The front end of a stepper motor bolts to the machine and holds the front bearing. Depths run backward from the mounting face.

- Machine: 56.4 square flange, four 5.1 holes on a 47.14 square, pilot 38.1 × 1.6 forward. M5 screws with 8.5 heads come from behind.
- Stator: joint face at 10.8, bore 35.1 H5, corners cut back 9.3. The bearing must run true to this bore, as the air gap is 0.05.
- Bearing 22 × 7, from 1 to 8 deep; its shaft, 8 mm there and 6.35 beyond the mounting face, passes out through the front.
- Coil ends and insulator: radius 18.6 to an octagon 51.7 across flats, reaching forward to 4.8.
- Four M3 tie screws at ±25.3, ±16, with heads 5 × 1.8 that may not stand above the mounting face; 900 N each.
- Loads: 117 N across the bearing, 36 N forward from the preload (a 15 N push backward on the shaft's end takes it down to 21), 1.2 N m.
- Yearly need: 200,000.

The flange, pilot and bearing seat belong in one piece, and at this volume that piece is die-cast in A380, then turned from both sides and drilled. The flange is 4.8 thick. Behind it the body follows the stator's relieved corners, so the M5 heads have a flat to land on.

A 35.1 js6 spigot, 1.7 long, centres the bell in the stator. The 22.005 seat is turned true to it within a 0.02 zone. The seat's shoulder, 1 mm behind the mounting face, takes the preload on the outer ring only; a recess 0.6 deep keeps the inner ring free. The shaft hole is 9, giving at least 0.5 all round.

The tie screws' heads sit in pockets 2 deep, 0.2 below the face. The pockets open to the side and have 2° draft, so the die forms them. The coil room's floor is 3.2 from the face, and a cored ring leaves the hub walls of about 1.9 to 3.

CAD program (CadQuery, mm):

```python
"""Front bell."""

from math import cos, radians, tan
import cadquery as cq

FRAME, PILOT_D, PILOT_H = 56.4, 38.1, 1.6
MOUNT_PITCH, MOUNT_HOLE = 47.14, 5.1
FRONT_L = 10.8
SIDE_W = 37.8
RELIEF_R = 4
SIDE_R = 2
FLANGE_T, FLANGE_R, FACE_CHAMFER, PILOT_CHAMFER, EDGE = 4.8, 3, 0.3, 0.1, 0.2
DRAFT = 1
ROOM = 26.7
FRONT_FLOOR = 3.2
ROOM_DRAFT = 2
CAST_R = 0.8
HUB_D, HUB_SUNK, REGISTER_H = 36, 0.2, 1.7  # the register, or spigot, bears on three of the stator's 0.5 sheets, and enters before the preload spring behind the rear bearing is loaded
CORING_R = 14.3
CORING_W = 2.8
CORING_H = 8.4
CORING_DRAFT = 3
SEAT_D, FRONT_SEAT, SHOULDER_D, RECESS, SHAFT_HOLE = 22.005, 1, 17, 0.6, 9  # seat 22 H6 for a 608 bearing
TIE_UP, POCKET_W, POCKET_H = 32, 6.6, 2
TIE_ACROSS = 50.6
TIE_HOLE = 3.4
POLES = 8
ROTOR_D = 35
AIR_GAP = 0.05
POLE_ANGLE = 360 / POLES
BORE = ROTOR_D + 2 * AIR_GAP
REGISTER_D = BORE  # js6, a transition fit: any play here comes off the air gap


def lean(height, angle):
    return height * tan(radians(angle))


def drafted(sketch, start, end, angle):
    """A sketch extruded from one height to another, its sides leaning in by the draft angle."""
    return cq.Workplane("XY", origin=(0, 0, start)).placeSketch(sketch).extrude(end - start, taper=angle)


def octagon(to_flat):
    return cq.Sketch().regularPolygon(to_flat / cos(radians(POLE_ANGLE / 2)), POLES, POLE_ANGLE / 2)


def body_outline():
    """The square, its corners relieved for the mounting screws."""
    a, b = FRAME / 2, SIDE_W / 2
    points = [(a, -b), (a, b), (b, b), (b, a), (-b, a), (-b, b),
              (-a, b), (-a, -b), (-b, -b), (-b, -a), (b, -a), (b, -b), (a, -b)]
    return (
        cq.Sketch()
        .polygon(points)
        .vertices(cq.selectors.BoxSelector((-b - 1, -b - 1, -1), (b + 1, b + 1, 1)))
        .fillet(RELIEF_R)
        .reset()
        .vertices(">X or <X or >Y or <Y")
        .fillet(SIDE_R)
        .reset()
    )


def coil_room(rim, floor):
    """The hollow round a bell's hub that takes the coil ends."""
    hub_h = rim - HUB_SUNK - floor  # only the rim bears on the stack
    mouth = octagon(ROOM).vertices().fillet(SIDE_R).reset()
    hub = cq.Solid.makeCone(HUB_D / 2 + lean(hub_h, ROOM_DRAFT), HUB_D / 2, hub_h, cq.Vector(0, 0, floor))
    spigot = cq.Workplane("XY", origin=(0, 0, floor)).circle(REGISTER_D / 2).extrude(rim)
    return (
        drafted(mouth, rim, floor, ROOM_DRAFT)
        .cut(hub)
        .cut(spigot)
        .faces("<Z")
        .edges()
        .fillet(CAST_R)
    )


def register(rim):
    """The spigot that centres a bell in the stator's bore."""
    return (
        cq.Workplane("XY", origin=(0, 0, rim))
        .circle(REGISTER_D / 2)
        .extrude(REGISTER_H)
        .faces(">Z")
        .edges()
        .chamfer(EDGE)
    )


def hub_hollows(rim, seat, outside):
    """Bearing seat, recess for the inner ring, shaft hole, and the ring that cores the hub out."""
    top, r, recess = rim + REGISTER_H, SEAT_D / 2, seat - RECESS
    wide = CORING_W / 2
    narrow = wide - lean(CORING_H, CORING_DRAFT)
    section = (
        cq.Sketch()
        .polygon([(CORING_R - narrow, top - CORING_H), (CORING_R + narrow, top - CORING_H),
                  (CORING_R + wide, top), (CORING_R - wide, top), (CORING_R - narrow, top - CORING_H)])
        .vertices("<Y")
        .fillet(CAST_R)
        .reset()
    )
    coring = cq.Workplane("XZ").placeSketch(section).revolve(360, (0, 0, 0), (0, 1, 0))
    return (
        cq.Workplane("XZ")
        .polyline([(0, outside), (SHAFT_HOLE / 2, outside), (SHAFT_HOLE / 2 + EDGE, recess), (SHOULDER_D / 2 - RECESS, recess),
                   (SHOULDER_D / 2, seat), (r, seat), (r, top - EDGE), (r + EDGE, top), (0, top)])
        .close()
        .revolve(360, (0, 0, 0), (0, 1, 0))
        .union(coring)
    )


parting = FLANGE_T - EDGE
flange = cq.Sketch().rect(FRAME, FRAME).vertices().fillet(FLANGE_R).reset()
pockets = (  # for a screw's head, open to the side
    cq.Workplane("XY")
    .rarray(TIE_ACROSS + POCKET_W, TIE_UP, 2, 2)
    .slot2D(2 * POCKET_W, POCKET_W)
    .extrude(POCKET_H, taper=ROOM_DRAFT)
)
body = drafted(body_outline(), parting, FRONT_L, DRAFT).faces(">Z").edges().chamfer(EDGE)
pilot = cq.Workplane("XY").circle(PILOT_D / 2).extrude(-PILOT_H).faces("<Z").edges().chamfer(PILOT_CHAMFER)

bell = (
    drafted(flange, parting, 0, DRAFT)
    .faces("<Z")
    .edges()
    .chamfer(FACE_CHAMFER)
    .union(drafted(flange, parting, FLANGE_T, 45))
    .union(body)
    .union(pilot)
    .union(register(FRONT_L))
    .cut(coil_room(FRONT_L, FRONT_FLOOR))
    .cut(hub_hollows(FRONT_L, FRONT_SEAT, -PILOT_H))
    .cut(pockets)
    .copyWorkplane(cq.Workplane("XY", origin=(0, 0, FRONT_L)))
    .rarray(TIE_ACROSS, TIE_UP, 2, 2)
    .hole(TIE_HOLE)
    .rarray(MOUNT_PITCH, MOUNT_PITCH, 2, 2)
    .hole(MOUNT_HOLE)
)

result = bell
```
